Design the swivelling pipe that joins a pool cleaner's head to its hose. Zero is its lower end, which runs on a washer band of 43.4 to 49.4 mm diameter.

A hand nut keeps it in: the nut's lower face, 49 to 53.6 mm in diameter, is at +3.6 mm, and its top guides the pipe in a 42.6 mm bore between 66 and 70 mm. The bore round the foot is 54.2 mm. A fixed 30.6 mm pipe stands inside, up to 233 mm; keep a gap of at least 1.4 mm round it, as it carries suction. At the top comes a standard 38 mm pool hose cuff, which takes 40 mm and should hold by friction yet pull off by hand. The top end is at 262 mm.

People haul the head out by the hose: 100 N, along the pipe or sideways at its end. It sees sun and chlorine. Yearly need: 30,000.

ASA for the sun, injection moulded with a core from each end. The cores set the bore: 33.2 mm at the narrowest, 10 mm below the top, widening to about 38 mm at the foot. Round the inner pipe about 1.5 mm or more stays open.

The foot is a 53.4 mm flange, 3 mm thick, with about 0.6 mm of end float under the nut. A 42 mm journal runs in the nut's guide with 0.3 mm all round. Above it the pipe is 41 mm.

A sideways 100 N acts 192 mm above the guide. Even if the four spiral grooves, 0.6 mm deep, took their depth off the whole surface, the stress would be about 11 MPa.

The spigot is 40 mm long; its lowest 3 mm flare out to the 42 mm pipe, so 37 mm enters the cuff. After a lead-in it tapers from 38.1 to 38.7 mm, stretching the cuff by 1.6% at most. That holds by friction, and without a barb the hose still pulls off.

The part in build123d (millimetres):

```python
"""Outer pipe."""

import math
from build123d import *

AT_SEAT = 185
AT_END = 462
DRAFT = math.tan(math.radians(0.6))  # long cores and faces along the pull
LOCATOR_HEIGHT = 12
WASHER_THICK = 3
FLANGE_R = 26.7
FLANGE_THICK = 3
OUTER_R, BAND_R, AT_BAND, AT_SPIGOT = 20.5, 21, 405, 422
CUFF_D, SPIGOT_RISE, SPIGOT_LEAD = 38.1, 0.6, 3
OUTER_BORE_R, AT_OUTER_BORE = 16.6, 452  # at its narrowest
SPIRALS, SPIRAL_LEAD, SPIRAL_DEPTH, SPIRAL_R = 4, 125, 0.6, 3
AT_NUT_TOP = 270
AT_WASHER = AT_SEAT + LOCATOR_HEIGHT
AT_OUTER = AT_WASHER + WASHER_THICK


def turned(outline, plane=Plane.XY):
    """A solid of revolution about the plane's normal. Corners are (radius, height) or (radius, height, fillet)."""
    with BuildPart(mode=Mode.PRIVATE) as solid:
        with BuildSketch(Plane.XZ) as section:
            Polygon(*[c[:2] for c in outline])
            for r, z, radius in (c for c in outline if len(c) > 2):
                fillet(section.vertices().sort_by_distance((r, z, 0))[0], radius)
        revolve(axis=Axis.Z)
    return solid.part.solid().moved(plane.location)


def outer_bore(beyond=1.0):
    length, waist_at, slope = AT_END - AT_OUTER, AT_OUTER_BORE - AT_OUTER, DRAFT * 0.87
    return turned([(0, -beyond), (OUTER_BORE_R + waist_at * slope + 0.8, -beyond), (OUTER_BORE_R + waist_at * slope + 0.8, 0), (OUTER_BORE_R + waist_at * slope, 1), (OUTER_BORE_R, waist_at),
                   (OUTER_BORE_R + (length - waist_at) * slope, length + beyond), (0, length + beyond)])


def outer_blank():
    journal, band, spigot, length = (at - AT_OUTER for at in (AT_NUT_TOP, AT_BAND, AT_SPIGOT, AT_END))
    with BuildPart(mode=Mode.PRIVATE) as blank:
        add(turned([(0, 0), (FLANGE_R - 0.4, 0), (FLANGE_R, 0.4), (FLANGE_R, FLANGE_THICK - 0.1, 0.5), (BAND_R, FLANGE_THICK + 0.3, 1.5), (BAND_R, journal - 2), (OUTER_R, journal - 1), (OUTER_R, band), (BAND_R, band + 1),
                    (BAND_R, spigot), ((CUFF_D + SPIGOT_RISE) / 2, spigot + SPIGOT_LEAD, 2), (CUFF_D / 2, length - SPIGOT_LEAD), (CUFF_D / 2 - 0.6, length, 0.6), (0, length)]))
        run = band - journal - 1
        groove = Solid.extrude_linear_with_rotation(Face(Wire.make_circle(SPIRAL_R, Plane((OUTER_R + SPIRAL_R - SPIRAL_DEPTH, 0, 0)))), (0, 0, 0), (0, 0, run), -360 * run / SPIRAL_LEAD)
        with Locations((0, 0, journal)), PolarLocations(0, SPIRALS, 20):
            add(groove, mode=Mode.SUBTRACT)
    return blank.part


with BuildPart() as pipe:
    add(outer_blank())
    add(outer_bore(), mode=Mode.SUBTRACT)

result = pipe.part
```
